A drone's camera nods between two side arms. This is the right one, which must also hold the tilt servo's output still, so that the servo turns the camera.

Datum: the tilt axis on the centre plane; x rearward, y to the right, z up.
- Servo output: 3.6 mm round with flats 2.8 mm apart, ending at y 13.4, with a hole for a 1.4 mm screw. Peak torque 0.03 N m.
- Camera housing: a 6.2 mm bearing hole on the axis, its side at most at y 13.2 there. Behind, it turns within 14 mm of the axis, but when it looks straight down its flat underside stands at x 14.1, from the axis downward.
- A carrier plate above ends in a tongue, 8 × 1.2 mm, at x 10.2, z 25.5, reaching y 17.
- The left arm meets this one at y 0 with two bosses at (x 17.7, z −4) and (18.5, 13.5), bored for 1.7 mm screws.
- A folded motor begins at y 21.7.
- The carrier plate hangs in a well of the hull, with its side at y 17.8 and its ends at x 1.2 and 22.8 at the top, z 30; 1° of draft widens it downward. The well's lower edge slopes from z 20 in front to z 13 behind.
- The servo's screw must stay reachable.
- 80,000 a year.

This arm does three jobs on one axis: bearing, torque key and screw seat. I mould it in ABS as a hollow shell with 1.1 mm walls, its outer face at y 21.2, clear of the folded motor.

A 6 mm journal reaches inward to y 10.4 and carries the housing. Its shoulder at y 13.5 leaves 0.3 mm of end play. Inside the journal a flatted hole, 0.1 mm larger than the output, takes the servo's torque. A web of 1.1 mm closes it, and the servo's screw pulls against that web from the bottom of an outer well, which a cap can cover.

Two towers of 5.5 mm run behind the camera to the centre plane. Their wells go almost to the end, so 5 mm screws are enough. The nearer tower still clears the housing by about 0.8 mm when that looks straight down. The upper tower alone would leave a gap of only about 0.15 mm to the cheek's sloping rim, and mould steel that thin and 1.6 mm high would soon break. So I fill that gap wherever it is narrower than 0.5 mm, and likewise the sharp notch where the tower runs into the rim behind. The plastic there is up to about 2.4 mm thick and may sink a little, but the hull's well hides most of it.

A cheek rises to z 27.6 with a slot of 8.15 × 1.35 mm. Its face at y 17 stays 0.8 mm inside the hull's well, and its two ribs, which stand 0.35 mm proud but end at z 22, where the well is wider, 0.6 mm. Closing the two arms traps the plate's tongue there without a screw.

CAD program (CadQuery, mm):

```python
"""Right yoke."""

import math
import cadquery as cq

WALL = 1.1
DRAFT = 1
SCREW_CLEAR, SCREW_WELL, SCREW_TOWER = 2.0, 3.5, 5.5  # thread-forming screw 1.7 x 5
SMALL_CLEAR = 1.7
TILT_X, TILT_Z = -64.2, 20.1
CAMERA_Y = 13.5
JOURNAL_D, JOURNAL_Y = 6, 10.4
SPLINE_D = 3.6
SPLINE_FLATS = 2.8
SPLINE_TOP = 13.4
YOKE_Y, CHEEK_Y, YOKE_OUT, YOKE_R, CAP_D = 14.3, 17, 21.2, 9.3, 12.4
YOKE_SCREWS = [(17.7, -4), (18.5, 13.5)]  # x, z
PLATE_Z, PLATE_T, TENON_X, TENON_L = 45, 1.2, -54, 8  # carrier plate; its place, like TILT_X and TILT_Z, counts from the aircraft's origin


def lean(height, angle=DRAFT):
    return abs(height) * math.tan(math.radians(angle))


def outline(corners, y, grow=0):
    """Wire at y of a counterclockwise polygon whose corners (x, z, radius) may be rounded, offset outward by grow."""
    points = [cq.Vector(*c[:2]) for c in corners]
    runs = []
    for k, corner in enumerate(corners):
        come = (points[k] - points[k - 1]).normalized()
        go = (points[(k + 1) % len(points)] - points[k]).normalized()
        n0, n1 = (cq.Vector(d.y, -d.x) for d in (come, go))
        tip = points[k] + (n0 + n1) * (grow / (1 + n0.dot(n1)))
        if len(corner) < 3:
            runs.append([tip])
            continue
        r = max(corner[2] + grow * math.copysign(1, come.cross(go).z), 0.15)
        half = math.acos(come.dot(go)) / 2
        runs.append([
            tip - come * (r * math.tan(half)),
            tip + (go - come).normalized() * (r * (1 / math.cos(half) - 1)),
            tip + go * (r * math.tan(half)),
        ])
    path = cq.Workplane("XZ", origin=(0, y, 0)).moveTo(runs[0][0].x, runs[0][0].y)
    for k, run in enumerate(runs):
        if k:
            path = path.lineTo(run[0].x, run[0].y)
        if len(run) == 3:
            path = path.threePointArc((run[1].x, run[1].y), (run[2].x, run[2].y))
    return path.close().val()


def stack(corners, levels):
    """Ruled loft of an outline through levels (y, offset)."""
    return cq.Workplane(obj=cq.Solid.makeLoft([outline(corners, y, grow) for y, grow in levels], True))


def drafted(corners, wide, narrow, grow=0):
    """An outline at y = wide that leans in toward y = narrow."""
    return stack(corners, [(wide, grow), (narrow, grow - lean(narrow - wide))])


def turned(profile, x=0, z=0):
    """A profile (radius, y), revolved about the line parallel to Y through x, z."""
    return cq.Workplane("XY", origin=(x, 0, z)).polyline(profile).close().revolve(360, (0, 0), (0, 1))


YOKE_ARM = [(-YOKE_R, -YOKE_R, YOKE_R - 0.05), (22.4, -YOKE_R, 2), (22.4, YOKE_R, 2), (-YOKE_R, YOKE_R, YOKE_R - 0.05)]
CHEEK = [(0.6, 5), (22.2, 5), (22.2, 16, 2), (17.2, 19.5, 2), (17.2, 27.6, 1), (3, 27.6, 1), (2.4, 19.2, 5)]
CAP_SEAT = YOKE_OUT - 1


def yoke_skin(inset):
    arm = stack(YOKE_ARM, [
        (YOKE_Y - inset, -inset),
        (YOKE_OUT - 1.8 - 0.4 * inset, -0.1 - inset),
        (YOKE_OUT - inset, -1.6 - 0.6 * inset),
    ])
    return arm.union(drafted(CHEEK, YOKE_Y - inset, CHEEK_Y - inset, -inset))


yoke = yoke_skin(0).cut(yoke_skin(WALL))

for x in (7.4, 9.2):  # ribs on the cheek
    rib = [(x - 0.45, 8.5), (x + 0.45, 8.5), (x + 0.45, 22), (x - 0.45, 22)]
    yoke = yoke.union(drafted(rib, CHEEK_Y - 0.3, CHEEK_Y + 0.35))

# journal and the well under the side cap
r = JOURNAL_D / 2
yoke = yoke.union(turned([
    (0, JOURNAL_Y),
    (r - 0.35, JOURNAL_Y),
    (r - 0.03, JOURNAL_Y + 0.35),
    (r + 0.02, CAMERA_Y),
    (r + 1, CAMERA_Y),
    (r + 1.1, CAP_SEAT - WALL),
    (CAP_D / 2 + 1, CAP_SEAT - WALL),
    (CAP_D / 2 + 1.05, YOKE_OUT - 0.5),
    (0, YOKE_OUT - 0.5),
]))
yoke = yoke.cut(turned([
    (0, SPLINE_TOP + WALL),
    (r - 0.25, SPLINE_TOP + WALL),
    (r - 0.15, CAP_SEAT),
    (CAP_D / 2 + 0.4, CAP_SEAT),
    (CAP_D / 2 + 0.45, YOKE_OUT + 1),
    (0, YOKE_OUT + 1),
]))

for (x, z), root in zip(YOKE_SCREWS, (YOKE_OUT - 0.6, CHEEK_Y - 0.5)):  # the bridge
    tower = [(0, root), (SCREW_TOWER / 2 + lean(root, 0.55), root), (SCREW_TOWER / 2, 0), (0, 0)]
    yoke = yoke.union(turned(tower, x, z))

# joins the upper tower to the cheek's rim, where the gap would leave mould steel thinner than 0.5
yoke = yoke.union(drafted([YOKE_SCREWS[1], (21.65, 10.6), (21.65, 15.7), (18.9, 17.6)], CHEEK_Y - 0.5, YOKE_Y))

# a round with two flats, and the screw's hole beyond it
spline = (
    cq.Workplane("XZ", origin=(0, JOURNAL_Y - 1, 0))
    .circle((SPLINE_D + 0.1) / 2)
    .extrude(-(SPLINE_TOP - JOURNAL_Y + 1))
    .intersect(cq.Workplane("XY").box(SPLINE_D + 1.1, 2 * YOKE_OUT, SPLINE_FLATS + 0.1))
)
yoke = yoke.cut(spline)
yoke = yoke.cut(
    cq.Workplane("XZ", origin=(0, JOURNAL_Y, 0)).circle(SMALL_CLEAR / 2).extrude(-(CAP_SEAT - JOURNAL_Y))
)

# counterbore down to the floor that a screw's head bears on, and the clearance hole beyond it
mouth, floor = YOKE_OUT + 1, WALL
screw_well = [
    (0, mouth),
    (SCREW_WELL / 2 + lean(floor - mouth, 0.55), mouth),
    (SCREW_WELL / 2, floor),
    (SCREW_CLEAR / 2, floor),
    (SCREW_CLEAR / 2, floor - 2),
    (0, floor - 2),
]
for x, z in YOKE_SCREWS:
    yoke = yoke.cut(turned(screw_well, x, z))

# mortise
yoke = yoke.cut(
    cq.Workplane("XY")
    .box(TENON_L + 0.15, CHEEK_Y - YOKE_Y + 2, PLATE_T + 0.15)
    .translate((TENON_X - TILT_X, (YOKE_Y + CHEEK_Y) / 2, PLATE_Z + PLATE_T / 2 - TILT_Z))
)

result = yoke
```
